The foot of a small tilting rotary table. It bolts to a milling machine's table and carries the tilting body on a hinge.

Datum: the mill's table, below the middle of the hinge; x right, y back.

- Mill: two M8 bolts in one T-slot, at x 0, y -20 and 90.
- Hinge: 11 mm shaft along x, 23 mm up.
- Body: spans x -50 to 50. Level, its underside is 13 mm up, behind y -9. Upright, it hangs 14 mm up over y -24 to 10.
- Tilt clamp: an M8 screw, 28 mm from the hinge, squeezes the base between the body at x 50 and a scale at x 65 with 5,000 N. It swings from 3 degrees below level, at the rear, through 91 degrees. A 4 mm pin, which ties the scale to the body, swings likewise at 14 mm, from level.
- Level stop: 6.9 mm height-adjustable pin at x -47, y 60.
- Pointer: M3 screw at x 59, y -6, 59 mm up.
- Tilting moment 30 N m; swarf and oil.
- Foot within 140 x 160 mm.
- 1,500 a year.

Two uprights on a flat foot would waste most of a solid block, and 1,500 a year pays for a pattern, so the base is sand-cast iron. It has 1 degree of draft, 3 mm root fillets and 2 mm of stock on the machined faces.

The foot is 127 x 144 mm and 10 mm thick. Its bolt holes are sunk 5 mm. A low-head M8 screw on a 1.6 mm washer then ends at 5 + 1.6 + 5 = 11.6 mm, under the upright body at 14 mm. Unsunk, it would reach 16.6 mm and hit.

The right lug is machined flat on both sides, because the clamp works by friction there. Oiled iron and steel grip at about 0.1, so 5,000 N holds only 2 x 0.1 x 5,000 x 0.028 = 28 N m, 2 short of the 30. The clamp must pull 6,500 N, which takes about 10 N m on its M8 screw and holds 36 N m. An 8.4 mm arc slot lets the clamp screw swing and stops it at 91 degrees, so upright can be set true. A 6 mm slot clears the pin.

The left lug only carries the shaft, so it stops at 38 mm. Cross holes there and beside the level stop take M5 set screws.

The part in FreeCAD (millimetres):

```python
"""Base."""

import FreeCAD as App
import Part
from FreeCAD import Vector
from math import cos, degrees, radians, sin, tan

DRAFT, STOCK, ROOT, CAST_EDGE = 1, 2, 3, 1  # castings
EDGE = 0.5
BASE_T, BASE_LEFT, BASE_RIGHT, BASE_REAR = 10, -62, 65, 75
NOSE_Y, TAIL_Y, NOSE_HALF = -37, 107, 15
BOLT_Y, BOLT_PITCH, BOLT_SINK_D = -20, 110, 16
BOLT_D, BOLT_SINK = 10, 5  # sunk for M8 low-head cap screws (DIN 7984) on 15 washers (ISO 7092)
PIVOT_D, PIVOT_Z = 11, 23
LUG_R, LUG_T, LUG_TOP = 18, 10, 38
CHEEK_FRONT, CHEEK_TOP, CHEEK_CORNER, CHEEK_FOOT = -21, 59, 7, 11
CHEEK_BACK, CHEEK_R = 39, 32  # the tall lug runs back as a quadrant
CLAMP_R = 28
CLAMP_ANGLE = -3
CLAMP_D = 8
CLAMP_SLOT = 8.4
SCALE_PIN_R = 14
SCALE_PIN_SLOT = 6
TILT_MOST = 91  # a little past upright, so that the table can be set true
SLOT_FROM, SLOT_TO = CLAMP_ANGLE - 2, CLAMP_ANGLE + TILT_MOST - degrees((CLAMP_SLOT - CLAMP_D) / 2 / CLAMP_R)
REST_AT = (-47, 60)
REST_D = 7
POINTER_AT = (59, -6)
POINTER_TAPPED = 6
BODY_HALF = 50


def drill(at, along, d, depth, point=140):
    """A drilled hole that ends in the drill's point."""
    tip = d / 2 / tan(radians(point / 2))
    hole = Part.makeCylinder(d / 2, depth, at, along)
    return hole.fuse(Part.makeCone(d / 2, 0, tip, at + along * depth, along))


def tapped(at, along, m, pitch, depth):
    hole = drill(at, along, m - pitch, depth + 3 * pitch)
    return hole.fuse(Part.makeCylinder(m / 2, depth, at, along))


def arc_slot(r, start, end, width):
    """A slot through the tall lug, on an arc about the pivot."""
    def at(radius, angle, beyond=0):
        c, s = cos(radians(angle)), sin(radians(angle))
        return Vector(BODY_HALF, radius * c - beyond * s, PIVOT_Z + radius * s + beyond * c)

    middle, half = (start + end) / 2, width / 2
    inner, outer = r - half, r + half
    arcs = [
        Part.Arc(at(inner, start), at(inner, middle), at(inner, end)),
        Part.Arc(at(inner, end), at(r, end, half), at(outer, end)),
        Part.Arc(at(outer, end), at(outer, middle), at(outer, start)),
        Part.Arc(at(outer, start), at(r, start, -half), at(inner, start)),
    ]
    face = Part.Face(Part.Wire([arc.toShape() for arc in arcs]))
    return face.extrude(Vector(BASE_RIGHT - BODY_HALF, 0, 0))


def rounded(points, z, radius, inset):
    """An outline with rounded corners, drawn in by the inset all round."""
    corners = [Vector(x, y, z) for x, y in points]
    r = radius - inset
    arcs = []
    for i, corner in enumerate(corners):
        before = (corners[i - 1] - corner).normalize()
        after = (corners[(i + 1) % len(corners)] - corner).normalize()
        inward = (before + after).normalize()
        half = before.getAngle(after) / 2
        tip = corner + inward * (inset / sin(half))
        reach = r / tan(half)
        arcs.append((tip + before * reach, tip + inward * (r / sin(half) - r), tip + after * reach))
    edges = []
    for (start, middle, end), following in zip(arcs, arcs[1:] + arcs[:1]):
        edges.append(Part.Arc(start, middle, end).toShape())
        edges.append(Part.LineSegment(end, following[0]).toShape())
    return Part.Wire(edges)


def drafted(points, height):
    """The plan raised from below the base, with draft."""
    bottom = rounded(points, -STOCK, ROOT, 0)
    top = rounded(points, height - STOCK, ROOT, height * tan(radians(DRAFT)))
    return Part.makeLoft([bottom, top], True, True)


def lug(x0, x1, y0, y1, top, radii):
    """An upright with draft, rounded edges and a fillet at its root."""
    lean = (top + STOCK) * tan(radians(DRAFT))
    x = -BASE_RIGHT * 2
    side = Part.Face(Part.makePolygon([
        Vector(x, y0, -STOCK), Vector(x, y1, -STOCK), Vector(x, y1 - lean, top), Vector(x, y0 + lean, top),
        Vector(x, y0, -STOCK)])).extrude(Vector(BASE_RIGHT * 4, 0, 0))
    for y, radius in zip((y0 + lean, y1 - lean), radii):
        corner = [e for e in side.Edges if (e.CenterOfMass - Vector(0, y, top)).Length < 0.01]
        side = side.makeFillet(radius, corner)
    y = -BASE_REAR
    front = Part.Face(Part.makePolygon([
        Vector(x0, y, -STOCK), Vector(x1, y, -STOCK), Vector(x1 - lean, y, top), Vector(x0 + lean, y, top),
        Vector(x0, y, -STOCK)])).extrude(Vector(0, BASE_REAR * 2, 0))
    upright = side.common(front)
    middle = (x0 + x1) / 2
    upright = upright.makeFillet(CAST_EDGE, [
        e for e in upright.Edges if e.CenterOfMass.z > 0 and abs(e.CenterOfMass.x - middle) > 1])
    foot = Part.makeBox(x1 - x0 + 2 * ROOT, y1 - y0 + 2 * ROOT, BASE_T + STOCK, Vector(x0 - ROOT, y0 - ROOT, -STOCK))
    upright = upright.fuse(foot).removeSplitter()
    root = []
    for e in upright.Edges:
        c = e.CenterOfMass
        if abs(c.z - BASE_T) < 0.01 and x0 < c.x < x1 and y0 < c.y < y1:
            root.append(e)
    return upright.makeFillet(ROOT, root)


def base_casting():
    right = BASE_RIGHT + STOCK + 1
    plan = [(BASE_LEFT, -LUG_R - EDGE), (-NOSE_HALF, NOSE_Y), (NOSE_HALF, NOSE_Y), (right, CHEEK_FRONT - EDGE), (right, BASE_REAR),
            (NOSE_HALF, TAIL_Y), (-NOSE_HALF, TAIL_Y), (BASE_LEFT, BASE_REAR)]
    cast = drafted(plan, BASE_T + STOCK)
    cast = cast.makeFillet(CAST_EDGE, [e for e in cast.Edges if e.CenterOfMass.z > BASE_T - 0.01])
    cast = cast.fuse(lug(BASE_LEFT + 0.2, BASE_LEFT + LUG_T + 1, -LUG_R, LUG_R, LUG_TOP, (LUG_R - 1, LUG_R - 1))).removeSplitter()
    cast = cast.fuse(lug(BODY_HALF - STOCK - 1, right - 0.2, CHEEK_FRONT, CHEEK_BACK, CHEEK_TOP, (CHEEK_CORNER, CHEEK_R))).removeSplitter()
    return cast.common(drafted(plan, CHEEK_TOP + 2 * STOCK)).removeSplitter()


base = base_casting()
base = base.common(Part.makeBox(BASE_RIGHT - BASE_LEFT + STOCK, TAIL_Y - NOSE_Y + 2 * STOCK, CHEEK_TOP + STOCK,
                                Vector(BASE_LEFT - STOCK, NOSE_Y - STOCK, 0)))
base = base.cut(Part.makeBox(20, 100, CHEEK_TOP, Vector(BODY_HALF - 20, -50, CHEEK_FOOT))).removeSplitter()
base = base.cut(arc_slot(CLAMP_R, SLOT_FROM, SLOT_TO, CLAMP_SLOT))
base = base.cut(arc_slot(SCALE_PIN_R, 0, TILT_MOST, SCALE_PIN_SLOT))
for y in (BOLT_Y, BOLT_Y + BOLT_PITCH):
    base = base.cut(Part.makeCylinder(BOLT_D / 2, BASE_T + 2 * STOCK, Vector(0, y, -STOCK)))
    base = base.cut(Part.makeCylinder(BOLT_SINK_D / 2, BOLT_SINK + STOCK, Vector(0, y, BASE_T - BOLT_SINK)))
base = base.cut(Part.makeCylinder(REST_D / 2, BASE_T + 2 * STOCK, Vector(*REST_AT, -STOCK)))
base = base.cut(Part.makeCylinder(PIVOT_D / 2, BASE_RIGHT - BASE_LEFT + 2 * STOCK, Vector(BASE_LEFT - STOCK, 0, PIVOT_Z), Vector(1, 0, 0)))
base = base.cut(drill(Vector(BASE_LEFT, REST_AT[1], BASE_T / 2), Vector(1, 0, 0), 5, REST_AT[0] - BASE_LEFT - 1))
base = base.cut(drill(Vector(BASE_LEFT + LUG_T / 2, -LUG_R, PIVOT_Z), Vector(0, 1, 0), 5, LUG_R))
base = base.cut(tapped(Vector(*POINTER_AT, CHEEK_TOP), Vector(0, 0, -1), 3, 0.5, POINTER_TAPPED))

result = base.removeSplitter()
Part.show(result)
```
